A small vacuum distributor has to be screwed to the top of a square steel tube that moves about on building sites.

- The tube is 60 mm square with a 4 mm wall. It can't be reached from inside.
- The distributor's foot measures 84 by 36 mm and its body is 30 mm high. Two M5 x 35 screws go right through it, 72 mm apart along the tube.
- It weighs 0.32 kg and has a gauge on top and air tubes at its side, which get pulled and knocked.
- It must come off for repair many times without spoiling the thread.
- 240 a year.

A 4 mm wall holds only five turns of an M5 thread, and a stripped hole would spoil the whole tube. So the thread goes into a strip of its own, welded on top.

The screws stand out 35 - 30 = 5 mm below the distributor. A 6 mm strip takes all of that, a little over six turns, and the screw tips stop 1 mm short of the tube.

It is S355, which welds to the tube without trouble, laser-cut and tapped. At 86 mm it is just longer than the distributor's foot. At 30 mm it is narrower than the tube's flat top, so a weld fits along both sides. The two M5 holes are 72 mm apart, 7 mm from the ends, and the corners are rounded at 3 mm.

The model, in CadQuery:

```python
"""Manifold strip."""

import cadquery as cq

STRIP, STRIP_SCREWS = (86, 30, 6), (-36, 36)  # a tapped strip, where a wall is too thin for a thread

screws = STRIP_SCREWS

result = (
    cq.Workplane("XY")
    .box(*STRIP, centered=(True, True, False))
    .edges("|Z")
    .fillet(3)
    .faces("<Z")
    .workplane(origin=(0, 0, 0))
    .pushPoints([(x, 0) for x in screws])
    .hole(5)
)
```
